- Function: two cranks side by side must turn equally and opposite. Each carries one of these, and the same part should serve both.
- Pivots: parallel, 120 mm apart. Each crank turns 33 degrees either side of the line between them.
- Hub: 36 mm steel, with a step cut to a flat 13 mm from its axis. The flat faces the other pivot at mid-swing, turned by 2.25 degrees. The sector is joined to it for good.
- Height free for it: 12 mm.
- Load: up to 2.57 kN along the pitch line when one crank is blocked.
- Duty: 61 degrees in 12 seconds, about 50 lockings a day, greased, some dust.
- Quantity: 160 a year.

Equal turning at 120 mm centres means a pitch radius of 60 mm, which is 40 teeth of module 3. A swing of 66 degrees uses just over seven pitches of 9 degrees, so I keep nine teeth and leave out the rest of the wheel.

At 8 mm thick, the stall load presses the flanks with about 1,100 MPa. Mild steel would yield, so I take 450 HB wear plate, which is hard as delivered. It is laser-cut, teeth and all. At this speed cut flanks are good enough, and each tooth is 0.3 mm thin to allow for them.

The 2.25 degrees on the hub are a quarter of a pitch. One on each crank makes tooth meet gap, so both sectors can be identical. The notch is open at the back and slides onto the hub up to its flat. The body reaches 60 degrees round the hub each way, for a long weld, and the plate is warmed first.

CAD program (build123d, mm):

```python
"""Gear sector."""

import math
from build123d import *

PLATE_THIN = 8
HUB_D = 36
HUB_FLAT = 13
HUB_FIT = 0.2
SECTOR_MODULE = 3
SECTOR_CIRCLE = 40
SECTOR_TEETH = 9
SECTOR_BACKLASH = 0.3
SECTOR_WRAP = 60


def polar(radius, angle, about=(0, 0)):
    return (about[0] + radius * math.cos(math.radians(angle)), about[1] + radius * math.sin(math.radians(angle)))


def toothed(module, teeth, backlash):
    """A spur gear's outline, 20 degrees, with a tooth on +X."""
    pitch, pressure = module * teeth / 2, math.radians(20)
    base, tip, root = pitch * math.cos(pressure), pitch + module, pitch - 1.25 * module
    start = max(base, root + 0.1 * module)

    def half_angle(radius):
        slope = math.acos(base / radius)
        return math.degrees((math.pi * module / 2 - backlash) / (2 * pitch) + math.tan(pressure) - pressure - math.tan(slope) + slope)

    step = 360 / teeth
    flank = [(r, half_angle(r)) for r in (start, (start + tip) / 2, tip)]
    foot = flank[0][1]
    tooth = [Edge.make_line(polar(tip, -flank[2][1]), polar(tip, flank[2][1])), Edge.make_line(polar(root, foot), polar(root, step - foot))]
    for side in (-1, 1):
        tooth += [Edge.make_line(polar(root, side * foot), polar(start, side * flank[0][1])), Edge.make_three_point_arc(*[polar(r, side * a) for r, a in flank])]
    return Face(Wire([edge.rotate(Axis.Z, k * step) for k in range(teeth) for edge in tooth]))


def hub_notch():
    """Open to the back: the piece slides onto its hub until the flats meet."""
    radius = (HUB_D + HUB_FIT) / 2
    with BuildSketch() as notch:
        with Locations((-HUB_D / 2, 0)):
            SlotCenterToCenter(HUB_D, 2 * radius)
        with Locations((HUB_FLAT, 0)):
            Rectangle(HUB_D, 2 * HUB_D, align=(Align.MIN, Align.CENTER), mode=Mode.SUBTRACT)
    return notch.sketch


def sector_blank():
    half, reach = SECTOR_TEETH * 180 / SECTOR_CIRCLE, SECTOR_MODULE * (SECTOR_CIRCLE / 2 + 1)
    with BuildSketch() as blank:
        with BuildLine():
            Polyline(polar(reach, half), polar(HUB_D / 2 + 2, SECTOR_WRAP), (0, 0), polar(HUB_D / 2 + 2, -SECTOR_WRAP), polar(reach, -half))
            ThreePointArc(polar(reach, -half), (reach, 0), polar(reach, half))
        make_face()
        add(hub_notch(), mode=Mode.SUBTRACT)
    return blank.sketch


with BuildPart() as sector:
    extrude(sector_blank(), amount=PLATE_THIN, dir=(0, 0, 1))
    extrude(toothed(SECTOR_MODULE, SECTOR_CIRCLE, SECTOR_BACKLASH), amount=PLATE_THIN, both=True, mode=Mode.INTERSECT)

result = sector.part
```
